This pinion drives the output wheel of a small servo and feels the highest tooth force in the train. Heights are in mm from the underside of the output wheel.

- Output wheel: 34 teeth, module 0.4, pressure angle 20 degrees, shift -0.19, height 0 to 4, at 9.1 centres. The ratio is 34:11.
- The pinion turns on a fixed, hardened 1.5 mm pin, in grease, at up to 260 rpm.
- It is fixed to its own driving wheel, which lies at height 4.25 to 6.05 and brings 0.26 N m at stall.
- It stands on another gear at height 0. The roof is at 6.2, and 0.15 of end play must remain.
- We need 50,000 a year.

The force at the teeth is at most 0.26 / 0.00222 = 117 N, and the bore rubs on a hard pin. Both call for a hard surface, so the pinion is 16MnCr5, hobbed and then case-hardened.

Eleven teeth need a shift of at least 0.35 to escape undercut. I use 0.45, which together with the wheel's shift opens the centres from 9 to the 9.1 mm asked for.

It is 6.05 mm long. Over the last 1.8 mm the teeth are turned down to 4.9 mm, and these stubs key into the driving wheel. The torque goes through teeth, not through a press fit that would squeeze the bore. The shoulder above the full teeth sets the wheel's height.

The bore is 1.53 mm, for 0.03 mm of play on the pin. It leaves a rim of 1.1 mm under the tooth roots.

The part in CadQuery (millimetres):

```python
"""Pinion 3, drawn upside down: z = 0 is the stub end, at height 6.05 in the servo, and z = 6.05 is the end that stands on the gear below."""

import math
import cadquery as cq

DECK_TOP = 18  # deck under the gear train, from the underside of the case


class Gear:
    def __init__(self, module, teeth, shift, topped, thinned):
        self.module = module
        self.teeth = teeth
        self.shift = shift
        self.topped = topped
        self.thinned = thinned


PRESSURE_ANGLE = 20
PINION_3 = Gear(0.4, 11, 0.45, 0.03, 0.03)
ROOT_FILLET = 0.35  # modules
FACE_1, FACE_2, FACE_3, FACE_4 = 0.8, 1, 1.8, 4  # widths of the wheels
GEAR_GAP = 0.25  # between wheels that pass over each other
WHEEL_1_GAP = 0.35  # over wheel 1, the lowest in the train
THRUST_H = 0.25  # lifts the lowest gear off the deck
STUB_3_D = 4.9
GEAR_BREAK = 0.1
CENTRE_PIN_D = 1.5
PIN_PLAY = 0.03  # of the pinions on their pins


def pitch_d(gear):
    return gear.module * gear.teeth


def tip_d(gear):
    return gear.module * (gear.teeth + 2 + 2 * gear.shift - 2 * gear.topped)


def root_d(gear):
    return gear.module * (gear.teeth - 2.5 + 2 * gear.shift)


WHEEL_1_Z = DECK_TOP + THRUST_H
WHEEL_2_Z = WHEEL_1_Z + FACE_1 + WHEEL_1_GAP
PINION_1_TOP = WHEEL_2_Z + FACE_2 + GEAR_GAP
OUTPUT_WHEEL_Z = PINION_1_TOP
OUTPUT_WHEEL_TOP = OUTPUT_WHEEL_Z + FACE_4
WHEEL_3_Z = OUTPUT_WHEEL_TOP + GEAR_GAP
WHEEL_3_TOP = WHEEL_3_Z + FACE_3


def flank(gear, thinning):
    """One flank as radii and half angles, from the root fillet to the tip."""
    pressure = math.radians(PRESSURE_ANGLE)
    base, root, tip = pitch_d(gear) / 2 * math.cos(pressure), root_d(gear) / 2, tip_d(gear) / 2
    half = (math.pi / 2 + 2 * gear.shift * math.tan(pressure) - thinning / gear.module) / gear.teeth + math.tan(pressure) - pressure
    first, last = (math.sqrt(max((r / base) ** 2 - 1, 0)) for r in (root + ROOT_FILLET * gear.module, tip))
    rolls = [first + (last - first) * k / 4 for k in range(5)]
    return [(base * math.hypot(1, roll), half - roll + math.atan(roll)) for roll in rolls]


def gear_outline(gear):
    """Involute teeth, the first on +x."""
    points = flank(gear, gear.thinned * gear.module)
    root, pitch = root_d(gear) / 2, 2 * math.pi / gear.teeth
    polar = lambda r, angle: (r * math.cos(angle), r * math.sin(angle))
    (start, foot), (tip, land) = points[0], points[-1]
    toe = foot + (pitch / 2 - foot) * 2 / 3
    outline = cq.Workplane("XY").moveTo(*polar(root, -toe))
    for middle in (k * pitch for k in range(gear.teeth)):
        rising = [polar(r, middle - angle) for r, angle in points]
        falling = [polar(r, middle + angle) for r, angle in reversed(points)]
        outline = (
            outline
            .bezier([polar(root, middle - toe), polar(root, middle - foot), polar(start, middle - foot)])
            .spline(rising)
            .threePointArc(polar(tip, middle), polar(tip, middle + land))
            .spline(falling)
            .bezier([polar(start, middle + foot), polar(root, middle + foot), polar(root, middle + toe)])
            .threePointArc(polar(root, middle + pitch / 2), polar(root, middle + pitch - toe))
        )
    return outline.close()


gear = PINION_3
length = WHEEL_3_TOP - PINION_1_TOP
stub_d = STUB_3_D
stub_l = FACE_3
pin_d = CENTRE_PIN_D

around_stub = (
    cq.Workplane("XZ")
    .polyline([
        (stub_d / 2 - GEAR_BREAK, 0),
        (tip_d(gear), 0),
        (tip_d(gear), stub_l),
        (stub_d / 2, stub_l),
        (stub_d / 2, GEAR_BREAK),
    ])
    .close()
    .revolve(360, (0, 0, 0), (0, 1, 0))
)
bore = cq.Workplane("XY").circle((pin_d + PIN_PLAY) / 2).extrude(length)

pinion = (
    gear_outline(gear)
    .extrude(length)
    .cut(around_stub)
    .cut(bore)
    .edges(cq.selectors.RadiusNthSelector(0))
    .chamfer(GEAR_BREAK)
)

result = pinion
```
